Background: in a metering cabinet, the earth wires and the neutral's bond meet on one bar against the steel back wall. The bar also earths the wall itself.

Requirements, with heights from the bar's middle:

- Six M10 bolts come through the wall from behind on one vertical line, at ±13, ±188 and ±214 mm. Each has a 10 mm square neck that stands 3.5 mm out of the wall's inner face. The nuts must clamp the bar, not the neck.
- A terminal sits on each outer pair of bolts. Its foot covers 175 to 253 mm from the middle and needs a flat, conducting seat.
- A bonding strap, 50 mm high, is clamped on the middle pair.
- At every section, the bar must conduct at least as well as 152 mm² of copper.
- Damp air, with zinc behind the bar and tinned metal in front.
- 400 a year.

The bolts' necks decide the thickness. They stand 3.5 mm out of the wall, so a 4 mm bar with square holes swallows them and the nuts clamp copper. A 3 mm bar would leave them 0.5 mm proud.

Width follows from the conductor area. Across a 10.5 mm hole, a 50 mm bar keeps 39.5 × 4 = 158 mm², just over the 152 asked.

The bar is 506 mm long, so it ends level with the terminals' feet and supports them along their whole length. Its corners have 2 mm radii.

ETP copper carries the current in the least section. Tin keeps the joint faces sound in damp air and matches the tinned parts in front. It is nearer to the zinc behind than bare copper is, but zinc still corrodes against it in the damp, so the bar is bolted to the wall with joint compound between them. The bar is laser cut from sheet, which makes the square holes in the same pass, and is then tinned. There are no bends.

CAD program (CadQuery, mm):

```python
"""Earth bar, drawn lying flat: y is the height from its middle, and z = 0 is the face against the wall."""

import cadquery as cq

EARTH_W = 50
EARTH_T = 4
EARTH_SQUARE = 10.5
EARTH_HOLE = 11
EARTH_PITCH = 26
GROUND_AT = 214
GROUND_LUG = dict(width=96, toe=39, heel=15, end=39, tang=6, height=36, ports=4, port=16, port_z=15, port_pitch=23, screw=12, screw_l=20,
                  hole=EARTH_HOLE, bolts=[(0, 0), (0, -EARTH_PITCH)])
GROUND_HOLES, STRAP_HOLES = [(x, GROUND_AT + y) for x, y in GROUND_LUG["bolts"]], [(0, EARTH_PITCH / 2)]


def both_ends(points):
    """Points on the bar's upper half, then their mirror images on the lower half."""
    return [(x, s * y) for s in (1, -1) for x, y in points]


result = (
    cq.Workplane("XY")
    .box(EARTH_W, 2 * (GROUND_AT + GROUND_LUG["end"]), EARTH_T, centered=(True, True, False))
    .edges("|Z")
    .fillet(2)
    .faces(">Z")
    .workplane(origin=(0, 0, 0))
    .pushPoints(both_ends(GROUND_HOLES + STRAP_HOLES))
    .rect(EARTH_SQUARE, EARTH_SQUARE)
    .cutThruAll()
)
```
